A strut in a patient lifter pivots at each end on a pin held in a fork of two 4 mm plates, 11 mm apart. The fork's holes are 10 mm, and the strut's dry-running bush has a 10 mm bore. The pin carries 3.6 kN across its middle while the strut swings slowly, and it must stay still in the fork so that only the bush wears. One of the plates' notches can take a 3 mm dowel standing 2 mm out of the pin's side. Technicians replace pins in users' homes with hand tools. The pin goes in from one side of the fork, and its far end can be reached. The yearly need is 2,000, and surfaces are wiped with disinfectant.

Going in from one side, and fitting with hand tools, call for a headed pin that slips in and is kept by a circlip at its far end. It is turned from C45 bar and zinc-plated.

The journal is 9.96 mm, which leaves 0.04 mm of play in a 10 mm hole. Shear is 3,600 / (2 × 78) = 23 MPa. Taking the load as a point midway between the plates' centres, bending is 3,600 × 15 / 4 / 97 = 139 MPa, which C45 carries.

The head is 14 mm across and 3 mm thick. From its face to the groove is 19.5 mm: the fork's 19 mm and 0.5 mm of end play. The groove is 9.6 mm in diameter and 1.1 mm wide for a standard 10 mm circlip, and the chamfered tail behind it helps the pin find the holes.

A 3 mm cross hole lies 2 mm under the head, so its dowel sits within the first plate's thickness and keys the pin there.

CAD program (CadQuery, mm):

```python
"""Guide pin."""

import cadquery as cq

THIN_PLATE = 4
EYE_PIN_D = 10
PIN_PLAY = 0.04
PIN_HEAD = 3
CLIP_SLOT = 1.1
PIN_TAIL = 3
KEY_D = 3
KEY_Z = 2
GUIDE_GAP = 11

GUIDE_GRIP = GUIDE_GAP + 2 * THIN_PLATE + 0.5
CLIP_GROOVE = {12: 11.5, 10: 9.6}  # DIN 471


def pin_profile(d, grip):
    """A headed pin from its head's bearing face: a journal that slips in by hand, and a groove for a circlip."""
    r, floor, end = (d - PIN_PLAY) / 2, CLIP_GROOVE[d] / 2, grip + PIN_TAIL
    head = [(0, -PIN_HEAD), (d / 2 + 1.5, -PIN_HEAD), (d / 2 + 2, 0.5 - PIN_HEAD), (d / 2 + 2, 0)]
    return [*head, (r, 0), (r, grip), (floor, grip), (floor, grip + CLIP_SLOT), (r, grip + CLIP_SLOT), (r, end - 0.8), (r - 0.8, end), (0, end)]


d = EYE_PIN_D
grip = GUIDE_GRIP

pin = (
    cq.Workplane("XZ")
    .polyline(pin_profile(d, grip))
    .close()
    .revolve(360, (0, 0, 0), (0, 1, 0))
)
key_hole = cq.Workplane("YZ", origin=(0, 0, KEY_Z)).circle(KEY_D / 2).extrude(d, both=True)

result = pin.cut(key_hole)
```
